When a robot's turntable rises, a slot opens between it and the deck, with gears behind; this guard must keep fingers out at every height while the table turns endlessly. The table is a disc of 593.4 mm diameter and 12 mm thickness, with twelve M3 threads round its rim at mid-thickness, at 15° and every 30°. It moves up through a 608 mm hole in the deck. Taking the disc's underside as datum, the deck's top is 10 mm above it with the table down, and 52 mm below it at the upper hard stop. At the lower hard stop, fixed equipment comes to 58 mm under the datum. The motor that turns the table travels up and down with it, and its plug, beneath the disc's rim, comes to 57 mm under the datum at every height. Nothing may catch on the deck's edge. One guard per robot, 150 robots a year.

Only a smooth round wall can turn and rise past the deck's edge without catching, so the guard is a hoop fixed to the disc.

Its height follows from the upper end of travel and the motor's plug. The lower edge must be more than 52 mm below the disc's underside to stay in the deck's hole, and less than 57 mm to miss the plug, which also clears the fixed equipment. I set it at 54 mm, 3 mm above the plug. The upper edge ends 0.5 mm below the disc's top, which makes 65.5 mm in all.

The hoop is 600 mm outside and 594 mm inside. That leaves 0.3 mm round the disc for assembly and a 4 mm gap to the deck.

It is made from a laser-cut strip of 5052 aluminium, which rolls and welds well, closed by one weld. The twelve screw holes are drilled afterwards on a mandrel, so that rolling does not shift them. The 3 mm wall takes the 1.7 mm countersink of an M3 flat head, so no head stands out.

CAD program (build123d, mm):

```python
"""Disc apron."""

from functools import cache
from build123d import *

DISC_D, DISC_T, DISC_Z = 600, 12, 270
APRON_T, APRON_Z, APRON_DROP, APRON_SCREWS = 3, 216, 0.5, 12  # the apron hangs from the disc's rim and never leaves the deck's hole
APRON_BORE = DISC_D - 2 * APRON_T
CLEAR = {3: 3.4, 4: 4.5, 5: 5.5, 6: 6.6, 8: 9}  # ISO 273, medium
APRON_SINK_D = 6.8
UP = (0, 0, 1)
LOW = (Align.CENTER, Align.CENTER, Align.MIN)


def spot(x, y, z, up=UP, across=None):
    return Location(Plane((x, y, z), x_dir=across, z_dir=up))


APRON_H = DISC_Z + DISC_T - APRON_DROP - APRON_Z
APRON_ANGLES = [(k + 0.5) * 360 / APRON_SCREWS for k in range(APRON_SCREWS)]


def round_the_rim(d, z):
    """The apron's screws on a rim of that diameter; z points outward."""
    return [Rot(0, 0, a) * spot(d / 2, 0, z, (1, 0, 0)) for a in APRON_ANGLES]


@cache
def make_disc_apron():
    """Closes the slot between the raised disc and the deck: only a smooth wall passes the deck's edge, 4 mm away, and the gears lie behind it.
    Drawn with its lower edge at z = 0; the disc's underside is at z = 54."""
    with BuildPart() as apron:
        Cylinder(DISC_D / 2, APRON_H, align=LOW)
        Hole(APRON_BORE / 2)
        with Locations(*round_the_rim(DISC_D, DISC_Z + DISC_T / 2 - APRON_Z)):
            CounterSinkHole(CLEAR[3] / 2, APRON_SINK_D / 2, 2 * APRON_T, 90)
    return apron.part


result = make_disc_apron()
```
